We need a recessed finger pull for a sheet-steel door that swings up and slides away under a drawer. Fingertips in it draw the door along its own plane, with up to 100 N.

- Cut-out: 88 by 22 mm, corners 3, in 0.6 mm sheet.
- Behind the sheet: a 1.5 mm reinforcement with a 90 by 26 opening round the same centre.
- Door depth: 18 mm from its outer face; the pull must not show at the back.
- In front: the drawer passes 4 mm above the face when the door is stowed.

It must go in from the front by hand, without tools, after the door is painted, and must cover the raw edge of the cut-out. Expect oil, damp and cold. The quantity is 10,000 a year.

Pushing in by hand calls for a snap fit, and 10,000 a year carries a mould, so the pull is one ABS moulding.

The body is 87.7 by 21.7 mm, a loose fit in the cut-out. A 4 mm rim hides the edge all round and stands 1.5 mm proud, which leaves 2.5 mm under the passing drawer. The pocket is 16 mm deep from the rim, with a 1.5 mm floor that ends 16 mm behind the door's face, 2 mm inside its back.

A 20 mm barb on each long side springs out behind the sheet. It laps the edge by 0.55 mm, and 0.3 mm of play lets it pass the paint. The barbs are undercut, so the mould needs side slides; the pocket's walls have 1 degree of draft.

The door's edge takes the pull: 100 N over 88 by 0.6 mm is about 2 MPa. But the fingertips bear up to 14 mm behind that edge, and tilt the moulding about the far edge of its rim, 26 mm from the near barb. That barb must hold up to 100 x 14 / 26 = 54 N; over 20 by 0.55 mm this is about 5 MPa, against some 40 MPa at which ABS yields.

The part in CadQuery (millimetres):

```python
"""Pocket pull. Snaps into its cut-out in the door."""

import cadquery as cq

THIN = 0.6
POCKET_L, POCKET_W, POCKET_RIM = 88, 22, 4
POCKET_DEEP, POCKET_WALL, POCKET_BARB = 16, 1.5, 20

length, width, barb = POCKET_L - 0.3, POCKET_W - 0.3, THIN + 0.3


def rounded_rect(x, y, radius):
    return cq.Sketch().rect(x, y).vertices().fillet(radius)


rim = (
    cq.Workplane("XY")
    .placeSketch(rounded_rect(POCKET_L + 2 * POCKET_RIM, POCKET_W + 2 * POCKET_RIM, 3))
    .extrude(POCKET_WALL, taper=3)
)
body = (
    cq.Workplane("XY")
    .workplane(invert=True)
    .placeSketch(rounded_rect(length, width, 3))
    .extrude(POCKET_DEEP, taper=1)
)
barbs = (
    cq.Workplane("YZ")
    .polyline([
        (width / 2 + 0.7, -barb),
        (-width / 2 - 0.7, -barb),
        (0.3 - width / 2, -5),
        (width / 2 - 0.3, -5),
    ])
    .close()
    .extrude(POCKET_BARB / 2, both=True)
)
pocket = (
    cq.Workplane("XY", origin=(0, 0, POCKET_WALL))
    .workplane(invert=True)
    .placeSketch(rounded_rect(length - 2 * POCKET_WALL, width - 2 * POCKET_WALL, 1.5))
    .extrude(POCKET_DEEP, taper=1)
    .faces("<Z")
    .edges()
    .fillet(0.8)
)

result = (
    rim.union(body)
    .union(barbs)
    .cut(pocket)
    .faces("<Z")
    .edges()
    .fillet(2)
)
```
